Three fingers hold the still half of a pair of hairdressing shears by this handle. Coordinates run from the pivot axis: x toward the tip, y toward this half's cutting edge, z = 0 on the plane between the blades, this half's blade above it.

Requirements:
- Meets the blade's end face at x = -16: y = ±7.1, z = 0 to 3.
- An opening for a ring finger 15 mm across, and a shank on which two more fingers lie.
- The other half's rubber stop lands on the ring's outside at (-65.9, 1.0), moving toward +y.
- A little-finger peg seats at (-85.6, 16.7), pointing 163° from +x. It has an M2.5 × 0.35 stem 2.7 mm long, a 3 mm collar and a 3 × 0.7 mm O-ring. The stem must not reach the finger.
- The other blade, 14 mm wide, swings below z = 0 through at least 120°.
- Loads: 53 N across the ring, in plane; 20 N sideways, 14 mm out on the peg.
- Wet hair and disinfectant; smooth to the skin.
- 3,000 a year.

A curved shank and an oval ring with rounded edges suit investment casting at 3,000 a year. The material is 420 at 34 HRC. The shank is most stressed about 35 mm behind the pivot, where it is 3.1 mm wide and 5.2 mm high: 53 N × 37 mm / 7.7 mm³ ≈ 255 MPa, against a yield above 700 MPa.

The opening is 22.6 × 20.2 mm in a ring 5 mm thick. The ring's wall is 2.3 mm, but I shorten the opening at the back to leave 3.1 mm there. That takes the peg's 2.7 mm stem with 0.4 mm to spare. A flat 0.2 mm deep, milled after polishing, gives its collar and O-ring a square seat. I allow 0.1 mm each for the variation of the cast wall, for polishing and for the flat's depth, which still leaves the stem 0.1 mm short of the finger. With a wall of 2.8 mm it could stand out by 0.2 mm.

A pointed hump on the shank separates the two free fingers. At the weld the casting's outer face is level with the blade's, and it falls by 0.5 mm toward the ring. A cove with a 4 mm radius cuts the inner side back to z = 0.5, so the other blade can pass. I cut it before rounding the edges, so its rim gets the same 0.8 mm radius as they do. Cut afterwards, it would leave the rim sharp: about 60° near x = -28, where the finger ahead of the hump lies.

The model, in FreeCAD:

```python
"""Finger handle."""

from math import copysign, radians

import FreeCAD as App
import Part
from FreeCAD import Vector

BLADE_T = 3
WELD_X = -16  # butt weld to the blade, polished flush outside
TIP_X = 91
WELD_W, TIP_W, BELLY = 14.2, 3.5, 1.2  # across both spines of the closed pair, which swell by the belly
EDGE_SETBACK = 0.7
ROUNDING = 0.8
RING_T, RING_WALL = 5, 2.3
TAPER_X = (-22, -45)  # the outer face falls from the blade's level to the ring's
RELIEF = 0.5  # the cove's floor stands back this far from the plane between the blades
COVE_R, COVE_AT, COVE_ANGLE = 4, (-25.2, 3.6), -30
CORNER_R, TANG_CORNER_R = 1.2, 3
FINGER_AT, FINGER_TILT, FINGER_BORE = (-72.3, 12.6), -17, (11.8, 10.1)
REST_WALL = 3.1  # swelled, to keep the little-finger peg's stem from the finger
REST_FLAT = 0.2  # a flat on the ring seats the peg
FINGER_BLENDS = (42, 330)  # where the shank leaves the ring, in degrees round the oval
FINGER_HUMP = [(-55.6, 12.2), (-49, 9.9), (-45.4, 10.6), (-41.8, 12.4)]
FINGER_BACK = [(-38.3, 9), (-34.9, 7.3), (-30.5, 6.6), (-24, 6.8)]
FINGER_THROAT = [(-53, 7.5), (-44, 6.5), (-36, 4.4), (-29.5, 1.3), (-20.8, -7.1)]
STEM_THREAD = 2.5


def grown(oval, by):
    return oval[0] + by, oval[1] + by


def radial(centre, angle, reach):
    """A placement on a ring's radius, its x axis facing outward."""
    turn = App.Rotation(Vector(0, 0, 1), angle)
    return App.Placement(Vector(*centre) + turn.multVec(Vector(reach, 0, 0)), turn)


REST_SEAT = radial(FINGER_AT, 180 + FINGER_TILT, FINGER_BORE[0] + RING_WALL - REST_FLAT)


def swelling(x, start, end, swell):
    """Height at x of a parabola between two points."""
    t = (x - start[0]) / (end[0] - start[0])
    return start[1] + (end[1] - start[1]) * t + 4 * swell * t * (1 - t)


def spline(points, tangents=None):
    points = [Vector(*point) for point in points]
    curve = Part.BSplineCurve()
    if tangents:
        start, end = [Vector(*tangent) for tangent in tangents]
        curve.interpolate(Points=points, InitialTangent=start, FinalTangent=end)
    else:
        curve.interpolate(Points=points)
    return curve.toShape()


def ellipse(centre, tilt, radii):
    return Part.Ellipse(
        radial(centre, tilt, radii[0]).Base,
        radial(centre, tilt + 90, radii[1]).Base,
        Vector(*centre),
    )


def blade_edge():
    """The blank's edge, from weld to tip."""
    start, end = (WELD_X, WELD_W / 2), (TIP_X, TIP_W / 2 - EDGE_SETBACK)
    return spline([(x, swelling(x, start, end, BELLY)) for x in (WELD_X, (WELD_X + TIP_X) / 2, TIP_X)])


def ring_arc(centre, tilt, bore, blends):
    """The outside of a ring, from the back of its shank round to the throat."""
    return ellipse(centre, tilt, grown(bore, RING_WALL)).toShape(radians(blends[0]), radians(blends[1]))


def rounded(first, second, radius):
    """Two edges, the second from the end of the first, with an arc in place of their corner."""
    leave, join = first.LastParameter, second.FirstParameter  # where the arc touches them
    for _ in range(40):
        way_in, way_out = first.derivative1At(leave), second.derivative1At(join)
        turn = way_in.cross(way_out).z
        axis = Vector(0, 0, copysign(radius, turn))
        arm_in, arm_out = axis.cross(first.tangentAt(leave)), axis.cross(second.tangentAt(join))
        # Between the arc's centre as seen from either edge
        gap = second.valueAt(join) + arm_out - first.valueAt(leave) - arm_in
        leave += gap.cross(way_out).z / turn
        join += gap.cross(way_in).z / turn
    start, end = first.valueAt(leave), second.valueAt(join)
    middle = start + arm_in - (arm_in + arm_out).normalize() * radius
    return [
        first.Curve.toShape(first.FirstParameter, leave),
        Part.Arc(start, middle, end).toShape(),
        second.Curve.toShape(join, second.LastParameter),
    ]


def finger_outline():
    ring, edge = ring_arc(FINGER_AT, FINGER_TILT, FINGER_BORE, FINGER_BLENDS), blade_edge()
    ring_start, ring_end = ring.FirstParameter, ring.LastParameter
    hump_end, throat_end = Vector(*FINGER_HUMP[-1]), Vector(*FINGER_THROAT[-1])
    weld_spine, weld_edge = Vector(WELD_X, -WELD_W / 2), Vector(WELD_X, WELD_W / 2)
    back = rounded(
        spline(
            [ring.valueAt(ring_start), *FINGER_HUMP],
            [ring.tangentAt(ring_start) * -1, hump_end - Vector(*FINGER_HUMP[-2])],
        ),
        spline([hump_end, *FINGER_BACK, weld_edge], [(1, -1.1), edge.tangentAt(edge.FirstParameter)]),
        CORNER_R,
    )
    throat = rounded(
        spline([ring.valueAt(ring_end), *FINGER_THROAT], [ring.tangentAt(ring_end), (1, -1)]),
        Part.makeLine(throat_end, weld_spine),
        TANG_CORNER_R,
    )
    weld = Part.makeLine(weld_spine, weld_edge)
    return Part.Face(Part.Wire([ring, *throat, weld, *reversed(back)]))


def is_sharp(edge):
    """Whether an edge is anything but a straight line along Y or Z."""
    if not isinstance(edge.Curve, Part.Line):
        return True
    way = edge.tangentAt(edge.FirstParameter)
    return max(abs(way.y), abs(way.z)) < 0.99999


def handle(outline, centre, tilt, bore):
    """A handle as it is cast."""
    below, height = Vector(0, 0, -2 * BLADE_T), Vector(0, 0, 4 * BLADE_T)
    blank = outline.translated(below).extrude(height)
    oval = Part.Face(Part.Wire([ellipse(centre, tilt, bore).toShape()]))
    opening = oval.translated(below).extrude(height)
    # Side view: as high as the blade at the weld, thinner at the ring
    taper = spline(
        [(TAPER_X[0], TIP_X, BLADE_T), (TAPER_X[1], TIP_X, RING_T / 2)],
        [(-1, 0, 0), (-1, 0, 0)],
    )
    rest = Part.makePolygon([
        Vector(TAPER_X[1], TIP_X, RING_T / 2),
        Vector(-TIP_X, TIP_X, RING_T / 2),
        Vector(-TIP_X, TIP_X, -RING_T / 2),
        Vector(0, TIP_X, -RING_T / 2),
        Vector(0, TIP_X, BLADE_T),
        Vector(TAPER_X[0], TIP_X, BLADE_T),
    ])
    side_view = Part.Face(Part.Wire([taper, *rest.Edges])).extrude(Vector(0, -2 * TIP_X, 0))
    # Cove, where the other half passes
    cove = Part.makeBox(8 * COVE_R, 2 * WELD_W, 4 * COVE_R, Vector(-COVE_R, -WELD_W, RELIEF - 4 * COVE_R))
    cove = cove.makeFillet(
        COVE_R, [edge for edge in cove.Edges if abs(edge.tangentAt(edge.FirstParameter).y) > 0.99999]
    )
    cove.Placement = App.Placement(Vector(*COVE_AT), App.Rotation(Vector(0, 0, 1), COVE_ANGLE))
    casting = blank.cut(opening).common(side_view).cut(cove)
    # The cove's rim is rounded too, but not the line where its floor runs smoothly into its wall
    floor_start = Vector(*COVE_AT, RELIEF)
    smooth = min(casting.Edges, key=lambda edge: edge.CenterOfMass.distanceToPoint(floor_start))
    sharp = [edge for edge in casting.Edges if is_sharp(edge) and not edge.isSame(smooth)]
    return casting.makeFillet(ROUNDING, sharp)


def finger_casting():
    shift = (REST_WALL + REST_FLAT - RING_WALL) / 2
    centre = radial(FINGER_AT, FINGER_TILT, shift).Base
    casting = handle(finger_outline(), centre, FINGER_TILT, (FINGER_BORE[0] - shift, FINGER_BORE[1]))
    flat = Part.makeBox(RING_WALL, 2 * RING_T, 2 * RING_T, Vector(0, -RING_T, -RING_T))
    flat.Placement = REST_SEAT
    return casting.cut(flat)


stem_hole = Part.makeCylinder(STEM_THREAD / 2, 2 * REST_WALL, Vector(0, 0, 0), Vector(-1, 0, 0))
stem_hole.Placement = REST_SEAT

result = finger_casting().cut(stem_hole)
Part.show(result)
```
